This shaft takes torque from a gearbox inside the hull to a track sprocket outside. Distances run outward from the hull's outer face.

- Gearbox: hollow output, 30 mm bore with an 8 mm keyway, from −69 to −12.
- Bearings: two 35 x 72 x 17, at −10 to 7 and at 35 to 52, in one housing.
- Lip seal for a 35 mm shaft, at 52 to 60.
- Sprocket hub: 30 mm bore with an 8 mm keyway, from 66 to 110. An end washer with an M10 screw must draw it up.
- Keys: 8 x 7 x 40, round-ended.

Peak torque is 240 N m, in both directions. The track pulls sideways with up to 3 kN at 88 mm. Speed is 120 rpm. Mud and water reach the outer end. Make 200 a year.

Torque and overhang meet at the hub's keyseat, so I size the shaft there. The 4 mm keyseat leaves 26 mm across, and I count only a round of that size. The torque gives 16 × 240,000 / (π × 26³) = 70 MPa of shear. The track's pull adds 3,000 × 20.5 mm, or 36 MPa of bending. Together that is about 126 MPa, modest for quenched and tempered 42CrMo4, and leaves room for the notch.

It is turned from bar and milled for two keyseats, then ground on the bearing seats and under the seal. Turning alone won't surely hold the seats' 0.011 mm of tolerance (k5), and its spiral marks would pump past the lip. A 42 mm collar between the bearings gives each inner ring a shoulder. Both seats are 35.012 mm, a light press, and the same diameter runs on under the seal.

The shaft drops to 30 mm at 66, so the hub has a shoulder to be drawn against. It ends at 109, 1 mm inside the hub's face, so the washer bears on the hub and not on the shaft. The M10 thread is 18 mm deep.

The part in FreeCAD (millimetres):

```python
"""Output shaft."""

import FreeCAD as App
import Part
from FreeCAD import Vector

COARSE = {3: 0.5, 4: 0.7, 5: 0.8, 6: 1, 8: 1.25, 10: 1.5, 12: 1.75, 16: 2}
SIDE_T = 6
PIN_THREAD = 18  # M10, in the outer end only
SHAFT_BEARING = (35, 72, 17)
TIGHT = 0.012  # of a k5 journal in its ring; the gearbox end is made as much over 30
SNUG = 0.02  # play of a g6 journal
REDUCER_PILOT = 4  # the housing reaches through the hull and centres the reducer
SHAFT_BEARINGS, SHAFT_END_D, SHAFT_Z = (-SIDE_T - REDUCER_PILOT, 35), 30, (-66, 109)
HUB_Z = (66, 110)
DRIVE_KEY, DRIVE_KEY_DEPTH, DRIVE_KEYS = (8, 7, 40), 4, (-38, 87.5)  # DIN 6885 A


def half_section(*points):
    """A face of (r, z) points to revolve about z; a third number chamfers that corner."""
    path = []
    for before, point, after in zip(points[-1:] + points[:-1], points, points[1:] + points[:1]):
        here = Vector(point[0], 0, point[1])
        if len(point) > 2:
            for other in (before, after):
                path.append(here + (Vector(other[0], 0, other[1]) - here).normalize() * point[2])
        else:
            path.append(here)
    return Part.Face(Part.makePolygon(path + path[:1]))


def keyseat(d, z, key, depth):
    """The cutter of a keyseat that begins at x = d / 2, with its middle at z."""
    x, r, h = d / 2, key[0] / 2, (key[2] - key[0]) / 2
    a, b = Vector(x, -r, z - h), Vector(x, -r, z + h)
    c, e = Vector(x, r, z + h), Vector(x, r, z - h)
    outline = Part.Wire([
        Part.LineSegment(a, b).toShape(),
        Part.Arc(b, Vector(x, 0, z + h + r), c).toShape(),
        Part.LineSegment(c, e).toShape(),
        Part.Arc(e, Vector(x, 0, z - h - r), a).toShape(),
    ])
    return Part.Face(outline).extrude(Vector(-depth, 0, 0))


def tapped_end(z, d=10, depth=PIN_THREAD):
    """The cutters of a thread in the upper end of a shaft at z. A blind thread's core hole runs three pitches deeper."""
    pitch = COARSE[d]
    core_depth = depth + 3 * pitch
    return [
        Part.makeCylinder(d / 2, depth, Vector(0, 0, z - depth)),
        Part.makeCylinder((d - pitch) / 2, core_depth, Vector(0, 0, z - core_depth)),
    ]


SHAFT_STEP = SHAFT_BEARINGS[0] - 1.5

inner, end, seat = (SHAFT_END_D + TIGHT) / 2, (SHAFT_END_D - SNUG) / 2, (SHAFT_BEARING[0] + TIGHT) / 2
collar = (SHAFT_BEARINGS[0] + SHAFT_BEARING[2], SHAFT_BEARINGS[1])

section = half_section((0, SHAFT_Z[0]), (inner, SHAFT_Z[0], 1), (inner, SHAFT_STEP), (seat, SHAFT_STEP, 0.5), (seat, collar[0]), (21, collar[0]), (21, collar[1]), (seat, collar[1]),
                       (seat, HUB_Z[0], 1), (end, HUB_Z[0]), (end, SHAFT_Z[1], 1), (0, SHAFT_Z[1]))
part = section.revolve(Vector(0, 0, 0), Vector(0, 0, 1), 360)
for z in DRIVE_KEYS:
    part = part.cut(keyseat(SHAFT_END_D, z, DRIVE_KEY, DRIVE_KEY_DEPTH))
for hole in tapped_end(SHAFT_Z[1]):
    part = part.cut(hole)

result = part
Part.show(result)
```
